We need the left wall of an upright box that forms a show robot's body. It keeps the box square, holds its inner frame and is seen from close by.

Heights are from the deck it stands on; y is from the robot's axis, with the front negative. The wall's inner face lies 90 mm left of the axis.

- Two posts, 16 mm square, stand against it at y −129 and +77. Their pilot holes are at heights 44.5 and 164.5.
- Two rails, also 16 mm square, lie against it at heights 8 and 201, with pilots at y −80 and +28.
- The front panel's outer face is at y −143, the rear panel's at +91. The top panel's upper face is at 218.
- The deck's front edge is at y −156, but its corners are cut off aslant: under this wall it ends at y −140 at the inner face and −125 at the outer. Added equipment is screwed down from y +108 backwards. A hat brim passes at height 226.

It is used indoors, and two are made a year.

A sheet screwed and glued to a frame resists racking by itself, so this wall needs no braces. Plywood of 9 mm gives enough depth for countersunk heads, and its face is the finished surface. Routing suits two pieces a year, as the outline comes straight from a program.

The wall runs from y −146 to +94, 3 mm beyond the front and rear panels. Their edges are hidden, and small differences in fit don't show. At the front the wall's foot juts out over the deck's slanting edge, by 6 mm at the inner face and 21 mm at the outer. The post behind it stands wholly on the deck, so the wall is still carried. It is 218 mm high, flush with the top panel, and its two upper corners have a 5 mm radius.

Eight holes of 3.8 mm meet the pilots: four in the posts and four in the rails. They are countersunk to 7 mm from outside. A 20 mm screw then goes 11 mm into a 16 mm stick without coming through. The varnish is masked where glue has to hold.

The part in build123d (millimetres):

```python
"""Left side, lying on its inner face.

x runs forward from the robot's axis, so it is minus the y of the brief; y is the height above the deck, and z points outward.
"""

from build123d import *

WOOD_CLEAR = 3.8
WOOD_SINK = 7
DECK_TOP = 212
PANEL_T = 6
CLEAT = 16
BOX_TOP = 430
BOX_FRONT = -146
SIDE_T = 9
SIDE_CORNER = 5
BOX_BACK = 94
BOX_H = BOX_TOP - DECK_TOP
SET_BACK = 3
IN_FRONT, IN_BACK = BOX_FRONT + SET_BACK + PANEL_T, BOX_BACK - SET_BACK - PANEL_T
BOX_MID = (IN_FRONT + IN_BACK) / 2
POST_YS = (IN_FRONT + CLEAT / 2, IN_BACK - CLEAT / 2)
POST_L = BOX_H - SIDE_T
POST_PILOTS = (-60, 60)
RAIL_HEIGHTS = (CLEAT / 2, POST_L - CLEAT / 2)
RAIL_SIDE_PILOTS = (-54, 54)
SIDE_HOLES = [(y, POST_L / 2 + s) for y in POST_YS for s in POST_PILOTS] + [(BOX_MID + s, h) for h in RAIL_HEIGHTS for s in RAIL_SIDE_PILOTS]


def outline(corners, plane=Plane.XY):
    """A polygon; a corner with a third number is rounded to that radius."""
    with BuildSketch() as sketch:
        with BuildLine():
            Polyline(*[c[:2] for c in corners], close=True)
        make_face()
        for x, y, radius in (c for c in corners if len(c) == 3):
            fillet(sketch.vertices().sort_by_distance((x, y, 0))[0], radius)
    return plane * sketch.sketch


def make_right_side():
    with BuildPart() as side:
        extrude(outline([(BOX_FRONT, 0), (BOX_BACK, 0), (BOX_BACK, BOX_H, SIDE_CORNER), (BOX_FRONT, BOX_H, SIDE_CORNER)]), SIDE_T, dir=(0, 0, 1))
        with Locations(*[(*p, SIDE_T) for p in SIDE_HOLES]):
            CounterSinkHole(WOOD_CLEAR / 2, WOOD_SINK / 2, counter_sink_angle=90)
    return side.part


with BuildPart() as side:
    add(make_right_side())
    mirror(about=Plane.YZ, mode=Mode.REPLACE)

result = side.part
```
